- Closes the outside of a toy car's wheel and steadies the wheel on its shaft.
- Datum: car's mid-plane; s outward along the axle, in mm.
- Hub: ABS, end face at s 32, with a round cup inside it, ⌀8.36 at the mouth and ⌀8.32 at s 30.
- Tyre: leaves a ⌀13.5 opening outside s 32, and must be kept on the hub.
- Shaft: ⌀2.5, from s 30 to its tip at s 32.4. It turns with the wheel. A paw at the tyre's edge presses this tip sideways with 25 N.
- Two spring jaws move inside the cup, up to s 30.2 and radius 2.8.
- Nothing beyond s 35.
- Stays on for life, though the wheel is often pulled off. 400,000 a year.

The cap does two jobs, so it has two rings behind its disc. The outer one is a spigot 8.32 mm across and 2 mm long, which centres the cap in the cup. The inner one is a boss with a 2.55 mm bore for the shaft's tip. With 0.05 mm of play it guides the tip closely, yet the wheel still slides on by hand. The boss starts at s 30.5, just beyond the jaws, and the spigot leaves them more than 3 mm of radius.

ABS is chosen because the hub is ABS and the two bond well; a snap fit could let go whenever the wheel is pulled.

The disc is 13.4 mm across, fills the tyre's opening and overlaps its inner lip. It is 1 mm thick at the rim and domed by 0.5 mm, which leaves 1 mm over the end of the bore. The gate sits on the rim, where the tyre hides it.

The part in build123d (millimetres):

```python
"""Hub cap."""

from functools import cache
from build123d import *

RIB = 1.0
CAP_R, CAP_X, CAP_DOME, CAP_SEAT_X = 6.7, 33, 0.5, 32
HUB_CUP_R = 4.2
HUB_PLAY, CAP_BOSS_X = 0.05, 30.5  # the play on the shaft's tip, and where the boss starts
SHAFT_TIP_X = 32.4
STEM_D = 2.5
END_PLAY = 0.1


@cache
def make_hub_cap():
    # Its boss takes the shaft's tip, so that the wheel is guided at both ends
    spigot, foot, guide = HUB_CUP_R - 0.04, CAP_SEAT_X - 2, (STEM_D + HUB_PLAY) / 2
    with BuildPart() as cap:
        with BuildSketch(Plane.XZ):
            with BuildLine():
                TangentArc((0, CAP_X + CAP_DOME), (CAP_R, CAP_X), tangent=(1, 0))
                Polyline((CAP_R, CAP_X), (CAP_R, CAP_SEAT_X), (spigot, CAP_SEAT_X), (spigot, foot + 0.3), (spigot - 0.2, foot), (spigot - RIB, foot), (spigot - RIB - 0.05, CAP_SEAT_X),
                         (guide + RIB, CAP_SEAT_X), (guide + RIB - 0.05, CAP_BOSS_X), (guide + 0.2, CAP_BOSS_X), (guide, CAP_BOSS_X + 0.2), (guide, SHAFT_TIP_X + END_PLAY), (0, SHAFT_TIP_X + END_PLAY), (0, CAP_X + CAP_DOME))
            make_face()
        revolve(axis=Axis.Z)
    return cap.part


result = make_hub_cap()
```
